Design the folding grip for the ends of a freezer rack; each rack has two, so 2,000 a year.

It turns in a bracket already fixed in size: a level tunnel 104 mm long and 6.8 mm across inside, its axis 3.4 mm off a flat wall 137.9 mm wide. The bracket is laid over the grip during assembly and then traps it. Below the axis it covers the wall for 18 mm. Above, it has two stops centred 59 mm either side of the middle, which catch the grip's sides at 150° from hanging.

At rest the grip must hang flat on the wall. A gloved hand pulls it level with 98 N, or lifts 98 N with it against the stops, and then needs 20 mm between grip and wall. It must not slip out sideways. It is used at -80 °C, washed, and steamed at 121 °C.

A nearly closed loop of round wire is both hinge pin and grip. I take 6 mm 304 stainless, which turns in the 6.8 mm tunnel with 0.8 mm of play. With 98 N at mid-grip it sees at most 98 x 118 / 4 / 21.2 = 136 MPa. A 5 mm wire would see 236 MPa, and annealed 304 yields at about 205.

The sides stand 118 mm apart between centres, in line with the stops, which leaves 112 mm inside for a gloved hand. The grip lies 48 mm from the axis. At 150° that puts it 48 x sin 30° + 3.4 - 3 = 24 mm off the wall.

Four bends of 7.5 mm radius in one plane suit a wire bender and let the loop hang flat. The two next to the hinge begin just inside the tunnel's ends, so they stop the loop from sliding sideways.

The wire's ends stay 15 mm apart under the bracket. Each has 44 mm of straight wire in the tunnel, so neither can slip out. Both are chamfered 0.5 mm.

The model, in FreeCAD:

```python
"""Handle. Wire loop, hanging from its pivot on the y axis."""

import math

import FreeCAD as App
import Part
from FreeCAD import Vector

WIRE = 6
WIRE_CHAMFER = 0.5
HANDLE_WIDTH = 118
HANDLE_DROP = 48
HANDLE_BEND = 7.5
HANDLE_GAP = 15  # between the wire's ends, under the bracket

side, end = HANDLE_WIDTH / 2, HANDLE_GAP / 2
flat = side - HANDLE_BEND  # where the bends meet the level runs
low = HANDLE_BEND - HANDLE_DROP  # where the lower bends meet the sides
mid = HANDLE_BEND * (1 - math.sqrt(0.5))  # from a corner to the middle of its bend, along y and z


def line(a, b):
    return Part.LineSegment(Vector(0, *a), Vector(0, *b)).toShape()


def arc(a, b, c):
    return Part.Arc(Vector(0, *a), Vector(0, *b), Vector(0, *c)).toShape()


path = Part.Wire([
    line((end, 0), (flat, 0)),
    arc((flat, 0), (side - mid, -mid), (side, -HANDLE_BEND)),
    line((side, -HANDLE_BEND), (side, low)),
    arc((side, low), (side - mid, mid - HANDLE_DROP), (flat, -HANDLE_DROP)),
    line((flat, -HANDLE_DROP), (-flat, -HANDLE_DROP)),
    arc((-flat, -HANDLE_DROP), (mid - side, mid - HANDLE_DROP), (-side, low)),
    line((-side, low), (-side, -HANDLE_BEND)),
    arc((-side, -HANDLE_BEND), (mid - side, -mid), (-flat, 0)),
    line((-flat, 0), (-end, 0)),
])
profile = Part.Wire(Part.makeCircle(WIRE / 2, Vector(0, end, 0), Vector(0, 1, 0)))
handle = path.makePipeShell([profile], True, False)

# the rims of the wire's two ends
rims = [e for e in handle.Edges if abs(abs(e.CenterOfMass.y) - end) < 1e-3]
handle = handle.makeChamfer(WIRE_CHAMFER, rims)

result = handle
Part.show(result)
```
